Design the piston of a compact double-acting gripper with a closing spring. It works in an oval bore of 48 x 36 mm at up to 6.5 bar, 940 N, for millions of strokes. Distances are in mm from the cylinder's floor with the gripper closed.

- The piston rests on the floor and moves 12. A fixed boss, 19 across with a 13 hole, ends 28.5 from the floor and stops it.
- Rod: 11.935 across, its end 11.5 from the floor, with two flats 8.935 apart over 5.5 and an M6 thread. The piston must square it to the bore.
- Spring: 28.5 outside, 21.7 inside, seated 3 from the floor; 330 to 477 N.
- Air must get under the resting piston from the bore's rim.
- Two switches outside the flat side, 3 to each side of the middle, must sense it magnetically.
- 800 a year.

Stroke and stops settle the length of the hub. The boss is 28.5 mm from the floor and the travel is 12 mm, so the hub stands 16.5 mm high. It is 18 mm across and fits inside the spring.

A socket 5 mm deep in the hub centres the rod, and its two flats square the rod to the oval. Drilled reliefs clear the flats' corners. A countersunk M6 screw from behind holds the rod and stays under the face. It needs sealant under its head, or air leaks past it and through the socket's reliefs into the spring chamber.

The piston rests on a 24 mm pad, 1 mm high; a slot across it lets air underneath. The skirt clears the bore by 0.15 mm before anodising, and a quad ring seals it. Between that ring's groove and the spring's seat the wall is only 0.95 mm, the price of a 28.5 mm spring in a 36 mm bore. Two pockets on the flat side take 4 mm magnets.

It is milled from 7075 and hard anodised. The coat, 0.025 mm thick, grows by half outward and so takes 0.025 mm off the socket's 12 and 9 mm; the rod keeps 0.04 mm of play.

The model, in OpenSCAD:

```openscad
// Piston. Origin: the middle of the stop pad's face, which rests on the cylinder's floor; x runs toward the rod.
//
// JOINT_X, the end of the boss, and FLOOR_X, the floor, are measured from the gripper's base, 3.5 behind the floor.

$fn = 96;
eps = 0.01;

CLEAR_M6 = 6.6;  // ISO 273 medium
SUNK_HEAD_D = 13.44;  // ISO 10642 M6
SUNK_BELOW = 0.3;  // how far it lies under the face
EDGE = 0.5;  // chamfer on the skirt's rear edge
LEAD_IN = 0.3;  // chamfers at the spring's seat and the hub's end
JOINT_X = 32;
SLOT_Y = 3;
BORE_L = 48;
BORE_W = 36;
FLOOR_X = 3.5;
STROKE = 12;
PISTON_L = 14;
PISTON_PLAY = 0.15;
PAD_D = 24;
PAD_H = 1;
PAD_VENT_W = 4;  // lets the air under the stop pad
PAD_VENT_DEPTH = 0.5;
RING_X = 4;
RING_GROOVE_W = 3.2;
RING_GROOVE_DEPTH = 2.3;
SPRING_SEAT_D = 29.5;
SPRING_SEAT_X = 3;
HUB_D = 18;
HUB_X = JOINT_X - STROKE - FLOOR_X;
MAGNET_X = 10.5;
MAGNET_SEAT_D = 4.2;
MAGNET_SEAT_DEPTH = 2.3;
ROD_D = 12;
ROD_FLATS = 9;
SOCKET_DEPTH = 5;
SOCKET_RELIEF_D = 2;  // drilled reliefs for the corners of the flats
SOCKET_RELIEF_AT = [3.6, 4.1];

// The plane at a station; its sketch coordinates are y and z.
module across(x) {
    translate([x, 0, 0]) rotate([90, 0, 90]) children();
}

// A hole down from the origin; lead widens its mouth by so much all round, at 45 degrees.
module hole(d, depth, lead = 0) {
    rotate_extrude()
        polygon([
            [0, -depth], [d / 2, -depth], [d / 2, -lead],
            [d / 2 + lead + eps, eps], [0, eps]
        ]);
}

// The hole for an ISO 10642 M6 screw.
module countersunk(depth) {
    hole(CLEAR_M6, depth, SUNK_HEAD_D / 2 + SUNK_BELOW - CLEAR_M6 / 2);
}

// Places its children at both ends of the cylinder's section.
module oval_ends() {
    for (side = [-1, 1])
        translate([side * (BORE_L - BORE_W) / 2, 0, 0]) children();
}

// The cylinder's section, grown all round.
module oval(grow = 0) {
    hull() oval_ends() circle(BORE_W / 2 + grow);
}

module skirt() {
    r = BORE_W / 2 - PISTON_PLAY;
    h = PISTON_L - PAD_H;
    across(PAD_H)
        hull() oval_ends() {
            cylinder(r1 = r - EDGE, r2 = r, h = EDGE);
            translate([0, 0, EDGE]) cylinder(r = r, h = h - EDGE);
        }
}

module ring_groove() {
    across(RING_X)
        linear_extrude(RING_GROOVE_W)
            difference() {
                oval();
                oval(-RING_GROOVE_DEPTH);
            }
}

module hub() {
    r = HUB_D / 2;
    h = HUB_X - SPRING_SEAT_X;
    across(SPRING_SEAT_X)
        rotate_extrude()
            polygon([[0, -eps], [r, -eps], [r, h - LEAD_IN], [r - LEAD_IN, h], [0, h]]);
}

// socket for the rod's flatted end
module socket() {
    flat = ROD_FLATS / 2;
    mouth = flat + LEAD_IN + eps;
    intersection() {
        hole(ROD_D, SOCKET_DEPTH, LEAD_IN);
        rotate([90, 0, 90])
            linear_extrude(ROD_D + 1, center = true)
                polygon([
                    [-flat, -SOCKET_DEPTH - 1], [flat, -SOCKET_DEPTH - 1],
                    [flat, -LEAD_IN], [mouth, eps],
                    [-mouth, eps], [-flat, -LEAD_IN]
                ]);
    }
    for (u = [-1, 1], v = [-1, 1])
        translate([u * SOCKET_RELIEF_AT[0], v * SOCKET_RELIEF_AT[1], 0])
            hole(SOCKET_RELIEF_D, SOCKET_DEPTH);
}

module piston() {
    difference() {
        union() {
            difference() {
                union() {
                    skirt();
                    across(0) cylinder(d = PAD_D, h = PAD_H + eps);
                }
                translate([-eps, -BORE_L / 2, -PAD_VENT_W / 2])
                    cube([PAD_VENT_DEPTH + eps, BORE_L, PAD_VENT_W]);
                ring_groove();
                across(PISTON_L)
                    hole(SPRING_SEAT_D, PISTON_L - SPRING_SEAT_X, LEAD_IN);
            }
            hub();
        }
        across(HUB_X) socket();
        rotate([0, -90, 0]) countersunk(HUB_X);
        for (y = [-SLOT_Y, SLOT_Y])
            translate([MAGNET_X, y, BORE_W / 2 - PISTON_PLAY])
                hole(MAGNET_SEAT_D, MAGNET_SEAT_DEPTH);
    }
}

piston();
```
